Behind a machine's base, two augers deliver chips and coolant into a trough. Take the base's rear face, the floor and the centreline as datums. The augers run 375 mm high and 365 mm to each side, in round-bottomed channels 90 mm wide; a middle channel with its floor at 386 mm drains here too. A gasket, 1.6 mm when squeezed, seals the joint. M8 threads in the base lie at 90 and 270 mm each side, 350 high, and at 395, 442 high. Two 4.7 kg gear motors, 35 N m each, sit 295 mm behind the base, each with a 20 mm shaft and four M6 threads on an 85 mm circle. Spouts of 100 mm square tube stand 200 mm behind the base, in line with the augers, over a bin that is 277 mm high. Guards close the top at 466 mm. A 60 mm drain leaves through the right end, centred 319 mm high. The base is 870 mm wide; 400 machines a year.

One sheet, bent to a U, gives the front wall, floor and rear wall with only two bends and no seam along its long corners. Flat ends are welded in afterwards. DC01 is laser cut, bent and, after welding, powder coated.

The sheet is 3 mm because the rear wall carries both motors. Each reacts 35 N m through four screws at 42.5 mm radius, 35 / (4 x 0.0425) = 206 N a screw. The U is 844 mm wide, inside the base's width, and its floor lies at 285 mm, 8 above the bin. The drain's lower edge thus comes close to the floor and little coolant stays behind.

The front wall has two mouths that match the auger channels and a 140 x 40 mm opening for the middle one. The floor has two openings of 102 mm for the spouts. A close fit of 100.2 mm would be too tight: 100 mm square tube may measure 100.8 mm, 0.6 more than such an opening. At 102 mm the spouts drop in with about 1 mm a side to weld, and the largest tube still has 0.6 mm. The rear wall has 30 mm holes for the shafts.

The part in build123d (millimetres):

```python
"""Chip trough. x = 0 is the centreline and z = 0 the floor; the base's rear face lies at y = 1930, and y grows to the rear."""

import math
from functools import cache
from build123d import *

Y_BED = 500
SHEET = 2
PAD = 4
CLEARANCE = {4: 4.5, 5: 5.5, 6: 6.6, 8: 9, 10: 11, 12: 13.5, 14: 15.5, 16: 17.5}
CAP_HEAD = {4: (7, 3), 5: (8.5, 4), 6: (10, 5), 8: (13, 6), 10: (16, 8), 12: (18, 10), 14: (21, 12), 16: (24, 14)}  # ISO 4762: head, key
BUTTON_HEAD = {4: (7.6, 2.2, 2.5), 5: (9.5, 2.75, 3), 6: (10.5, 3.3, 4), 8: (14, 4.4, 5)}  # ISO 7380: head, height, key
CUT = Mode.SUBTRACT
SIDES = (-1, 1)


def spot(axis, w, u=0, v=0):
    return Vector({"X": (w, u, v), "Y": (u, w, v), "Z": (u, v, w)}[axis])


def rect(u0, u1, v0, v1, r=0):
    """Its edges are numbered bottom, right, top, left."""
    return [(u0, v0, r), (u1, v0, r), (u1, v1, r), (u0, v1, r)]


def both(half):
    """A symmetric outline from its right half."""
    return [*half, *[(-u, *rest) for u, *rest in reversed(half)]]


def contour(points, lay, closed=True):
    """A wire through (u, v) or (u, v, corner radius); lay puts a point into space."""
    corners = []
    for k, (u, v, *r) in enumerate(points):
        p = Vector(u, v)
        if r and r[0]:
            a, b = ((Vector(*points[j % len(points)][:2]) - p).normalized() for j in (k - 1, k + 1))
            half = math.acos(a.dot(b)) / 2
            corner = [p + a * (r[0] / math.tan(half)), p + (a + b).normalized() * (r[0] / math.sin(half) - r[0]), p + b * (r[0] / math.tan(half))]
        else:
            corner = [p]
        corners.append([lay(q.X, q.Y) for q in corner])
    edges = []
    for k, corner in enumerate(corners):
        if len(corner) == 3:
            edges.append(Edge.make_three_point_arc(*corner))
        onward = corners[(k + 1) % len(corners)][0]
        if (closed or k < len(corners) - 1) and (onward - corner[-1]).length > 1e-6:
            edges.append(Edge.make_line(corner[-1], onward))
    return Wire(edges)


def prism(axis, a, b, *outlines, mode=Mode.ADD):
    """Extrudes sketches along an axis from a to b."""
    add([Solid.extrude(Face(contour(o, lambda u, v: spot(axis, a, u, v))), spot(axis, b - a)) for o in outlines], mode=mode)


def rod(axis, a, b, d, *centres, mode=Mode.ADD):
    """Cylinders along an axis from a to b."""
    add([Solid.make_cylinder(d / 2, abs(b - a), Plane(spot(axis, min(a, b), *c), z_dir=spot(axis, 1))) for c in centres or [(0, 0)]], mode=mode)


def bore(axis, a, b, d, *centres):
    rod(axis, a, b, d, *centres, mode=CUT)


def turned(*profile, mode=Mode.ADD):
    """Revolves (radius, z) about Z."""
    add(Solid.revolve(Face(contour(profile, lambda r, z: Vector(r, 0, z))), 360, Axis.Z), mode=mode)


def circle(d, n, start=0, centre=(0, 0)):
    """n places on a pitch circle."""
    return [polar(d / 2, start + 360 * k / n, centre) for k in range(n)]


def polar(r, angle, centre=(0, 0)):
    return centre[0] + r * math.cos(math.radians(angle)), centre[1] + r * math.sin(math.radians(angle))


def grid(us, vs):
    return [(u, v) for u in us for v in vs]


def hexagon(across_flats, centre=(0, 0)):
    return circle(across_flats / math.cos(math.radians(30)), 6, 0, centre)


def folded(path, t=SHEET):
    """The section of a sheet that is bent along path, with its thickness to the left (negative: right) and an inside radius of one thickness."""
    p = [Vector(*q) for q in path]
    lefts = [Vector(-(b - a).Y, (b - a).X).normalized() for a, b in zip(p, p[1:])]
    near, far = [], []
    for q, m, n in zip(p, [lefts[0], *lefts], [*lefts, lefts[-1]]):
        turn, other = m.cross(n).Z * t, q + (m + n) * (t / (1 + m.dot(n)))
        radii = (0, 0) if abs(turn) < 1e-6 else (2 * abs(t), abs(t)) if turn > 0 else (abs(t), 2 * abs(t))
        near.append((q.X, q.Y, radii[0]))
        far.append((other.X, other.Y, radii[1]))
    return near + far[::-1]


def frame(origin, z_dir, x_dir=None):
    return Plane(origin, x_dir=x_dir, z_dir=z_dir).location


@cache
def make_cap_screw(d, length):
    head, key = CAP_HEAD[d]
    with BuildPart() as screw:
        turned((0, -length), (d / 2 - 0.6, -length), (d / 2, 0.6 - length), (d / 2, 0), (head / 2, 0), (head / 2, 0.9 * d), (head / 2 - 0.1 * d, d), (0, d))
        prism("Z", 0.45 * d, d, hexagon(key), mode=CUT)
    return screw.part


@cache
def make_button_screw(d, length):
    head, high, key = BUTTON_HEAD[d]
    with BuildPart() as screw:
        turned((0, -length), (d / 2 - 0.5, -length), (d / 2, 0.5 - length), (d / 2, 0), (head / 2, 0), (head / 2, 0.15 * high), (0.45 * head, 0.4 * high), (0.21 * head, high), (0, high))
        prism("Z", 0.4 * high, high, hexagon(key), mode=CUT)
    return screw.part


class Screws:
    """A pattern of like screws. Their heads bear at `at` on the axis, on the side that its sign gives ("+Z": from above)."""

    def __init__(self, d, length, side, at, points, within=Location(), button=False):
        self.d, self.length, self.button = d, length, button
        self.places = [within * frame(spot(side[1], at, *p), spot(side[1], int(side[0] + "1"))) for p in points]
        self.way = tuple(round(v, 4) for v in Plane(self.places[0]).z_dir)
        self.bought = {"bought": f"ISO7380 M{d}x{length}", "finish": "zinc steel"} if button else {"bought": f"ISO4762 M{d}x{length}"}

    def copies(self):
        screw = (make_button_screw if self.button else make_cap_screw)(self.d, self.length)
        return [place * screw for place in self.places]

    def cutters(self, d, z0, z1, origin):
        return [Solid.make_cylinder(d / 2, z1 - z0, Plane(origin.inverse() * place * Pos(0, 0, z0))) for place in self.places]


def drill(*patterns, origin=Location(), sink=0):
    """Clearance holes, with counterbores `sink` deep. origin: where the piece stands in the machine."""
    add([c for s in patterns for c in s.cutters(CLEARANCE[s.d], -s.length, 0, origin)], mode=CUT)
    if sink:
        add([c for s in patterns for c in s.cutters(CAP_HEAD[s.d][0] + 1, 0, sink, origin)], mode=CUT)


SCREW_DROP = 40
MOUNT_AXIS = 70
CHANNEL_DEEP = SCREW_DROP + MOUNT_AXIS + PAD
BASE_TAIL = 1930
DECK = 466
AUGER_X, AUGER_Z, TROUGH_R = 365, 375, 45
TROUGH_REAR, TROUGH_HALF, TROUGH_FLOOR, TROUGH_T = 2225, 425, 285, 3
TROUGH_FRONT = BASE_TAIL + 1.6
TROUGH_MOUTHS = [[(x + u, *rest) for u, *rest in both([(TROUGH_R, AUGER_Z - TROUGH_R, TROUGH_R), (TROUGH_R, AUGER_Z + TROUGH_R, 15)])] for x in (-AUGER_X, AUGER_X)]
CHANNEL_DRAIN = rect(-70, 70, Y_BED - CHANNEL_DEEP, Y_BED - CHANNEL_DEEP + 40, 6)
SPOUT = 100
SPOUT_WALL = 3
SPOUT_Y = 2130
GEAR_MOTOR_HOLES = circle(85, 4, 45)
TROUGH_SCREWS = Screws(8, 20, "+Y", TROUGH_FRONT + TROUGH_T, both([(90, 350), (270, 350), (395, 442)]))
AUGER_MOTOR_SCREWS = Screws(6, 16, "-Y", TROUGH_REAR - TROUGH_T, [(s * AUGER_X + u, AUGER_Z + v) for s in SIDES for u, v in GEAR_MOTOR_HOLES])

with BuildPart() as trough:
    prism("X", TROUGH_T - TROUGH_HALF, TROUGH_HALF - TROUGH_T, folded([(TROUGH_FRONT, DECK), (TROUGH_FRONT, TROUGH_FLOOR), (TROUGH_REAR, TROUGH_FLOOR), (TROUGH_REAR, DECK)], TROUGH_T))
    prism("Y", TROUGH_FRONT, TROUGH_FRONT + TROUGH_T, *TROUGH_MOUTHS, CHANNEL_DRAIN, mode=CUT)
    bore("Y", TROUGH_REAR - 5, TROUGH_REAR, 30, (-AUGER_X, AUGER_Z), (AUGER_X, AUGER_Z))
    with BuildSketch(Plane.XY.offset(TROUGH_FLOOR)), Locations(*grid((-AUGER_X, AUGER_X), [SPOUT_Y])):
        RectangleRounded(SPOUT + 2, SPOUT + 2, 2 * SPOUT_WALL)  # the tube may measure 0.8 over its size
    extrude(amount=TROUGH_T, mode=CUT)
    drill(TROUGH_SCREWS, AUGER_MOTOR_SCREWS)

result = trough.part
```
